This part carries both left wheel gearboxes of a 55 kg radio-controlled robot. Measured from the frame's rear edge (x), centreline (y) and floor (z), the gearboxes bear on its inner face at y 204 mm, with axles at x 255 and 958, z 90; each has a 34 mm spigot 2.5 mm high, and M5 screws 37 mm ahead of the axle at ±36 mm and 119 mm behind it at ±27 mm. Two 25 mm square tubes pass through at x 432 and 802, z 50 to 75, and may stray by half a millimetre; another crosses the front end at x 1,073.5, and a post stands on top at x 165.5, z 145. A castor tray has M5 bolts at x 52 and 94, z 118; its castors swing below z 92 to x 99 at this face, 121 inboard. A cannon's beam at x 335 brings 1.3 kN. One a year, used dry.

The gearboxes need a flat, stiff wall, and the other parts need holes in true positions, so I laser-cut one 3 mm sheet of 5052-H32 and fold it into a channel. It is 110 mm high, from z 35 to 145, with 25 mm flanges turned inward, away from the wheels.

The 1.3 kN acts 80 mm ahead of the rear axle: 1,300 × 80 × 623 / 703 = 92 N m, about 7 MPa in this section.

The web is thicker than the 2.5 mm spigot, which sits in a 34.3 mm hole and stays below the outer face. The cross tubes get 25.5 mm openings, so that a slightly strayed frame still goes together. Two 140 × 50 mm windows lie at mid-height, where bending stress is low.

The flanges start at x 145, clear of the castors. Behind that the web runs on flat and steps up to z 92 at x 118, so the castors can swing beneath it.

The part in FreeCAD (millimetres):

```python
"""Left drive rail."""

import FreeCAD as App
import Part
from FreeCAD import Vector

TUBE = 25
AXLE_Z, FRONT_AXLE_X = 90, 958
REAR_AXLE_X = 255
RAIL_Y, RAIL_T, RAIL_HEIGHT, RAIL_FLANGE = 207, 3, 110, 25  # drive rails
RAIL_INNER, RAIL_BOTTOM, RAIL_TOP = RAIL_Y - RAIL_T, AXLE_Z - RAIL_HEIGHT / 2, AXLE_Z + RAIL_HEIGHT / 2
TAIL_X, TAIL_STEP_X, TAIL_Z, FLANGE_X = 38, 118, 92, 145
RAIL_WINDOWS, RAIL_WINDOW = (535, 700), (140, 50)
MEMBER_X, MEMBER_Z = (432, 802), 50  # cross members
PANEL_T = 1.5
NOSE_X = 1100
BUMPER_X = NOSE_X - PANEL_T - TUBE / 2
TUBE_PLAY = 0.5
CLEAR = {3: 3.4, 4: 4.5, 5: 5.5, 6: 6.6}
TRAY_BOLT_X = (52, 94)
TRAY_BOLT_Z = 118
MODULE = 1
MOTOR_TEETH, IDLER_TEETH, PINION_TEETH, OUTPUT_TEETH = 16, 64, 17, 85  # 20:1; the motor's pinion passes through its pilot hole
IDLER_X = MODULE * (PINION_TEETH + OUTPUT_TEETH) / 2
MOTOR_X = IDLER_X + MODULE * (MOTOR_TEETH + IDLER_TEETH) / 2
CASE_SPIGOT = 34
CASE_SCREWS = [(x, side * y) for x, y in ((-37, 36), (MOTOR_X + 28, 27)) for side in (1, -1)]


def round_bends(box, y, radius):
    """Round a box's two long edges at y."""
    return box.makeFillet(radius, [e for e in box.Edges if e.BoundBox.XLength > 1 and abs(e.CenterOfMass.y - y) < 0.01])


def web_hole(x, z, diameter):
    """A round hole's cutter through the web."""
    return Part.makeCylinder(diameter / 2, RAIL_T, Vector(x, RAIL_INNER, z), Vector(0, 1, 0))


def web_window(x, z, width, height, radius):
    """A rounded rectangular hole's cutter through the web, centred on x and z."""
    box = Part.makeBox(width, RAIL_T, height, Vector(x - width / 2, RAIL_INNER, z - height / 2))
    return box.makeFillet(radius, [e for e in box.Edges if e.BoundBox.YLength > RAIL_T / 2])


toe, end = RAIL_Y - RAIL_FLANGE, BUMPER_X - TUBE / 2
flat_low, flat_high = RAIL_BOTTOM + 2 * RAIL_T, RAIL_TOP - 2 * RAIL_T

# channel, bent with an inside radius of one thickness
outer = Part.makeBox(end - FLANGE_X, RAIL_FLANGE, RAIL_HEIGHT, Vector(FLANGE_X, toe, RAIL_BOTTOM))
inner = Part.makeBox(end - FLANGE_X + 2, RAIL_FLANGE - RAIL_T + 1, RAIL_HEIGHT - 2 * RAIL_T, Vector(FLANGE_X - 1, toe - 1, RAIL_BOTTOM + RAIL_T))
rail = round_bends(outer, RAIL_Y, 2 * RAIL_T).cut(round_bends(inner, RAIL_INNER, RAIL_T))

# flat tail
points = [(TAIL_X, TAIL_Z), (TAIL_STEP_X, TAIL_Z), (TAIL_STEP_X, flat_low), (FLANGE_X, flat_low), (FLANGE_X, flat_high), (TAIL_X, flat_high)]
outline = Part.makePolygon([Vector(x, RAIL_INNER, z) for x, z in points + points[:1]])
tail = Part.Face(outline).extrude(Vector(0, RAIL_T, 0))
tail = tail.makeFillet(5, [e for e in tail.Edges if e.BoundBox.YLength > RAIL_T / 2 and e.CenterOfMass.x < FLANGE_X - 1])
rail = rail.fuse(tail).removeSplitter()

# holes through the web
holes = []
for axle in (REAR_AXLE_X, FRONT_AXLE_X):
    holes.append(web_hole(axle, AXLE_Z, CASE_SPIGOT + 0.3))
    holes += [web_hole(axle - x, AXLE_Z + y, CLEAR[5]) for x, y in CASE_SCREWS]
holes += [web_hole(x, TRAY_BOLT_Z, CLEAR[5]) for x in TRAY_BOLT_X]
holes += [web_window(x, MEMBER_Z + (TUBE + TUBE_PLAY) / 2, TUBE + TUBE_PLAY, TUBE + TUBE_PLAY, 0.5) for x in MEMBER_X]
holes += [web_window(x, AXLE_Z, *RAIL_WINDOW, 15) for x in RAIL_WINDOWS]

result = rail.cut(holes).removeSplitter()
Part.show(result)
```
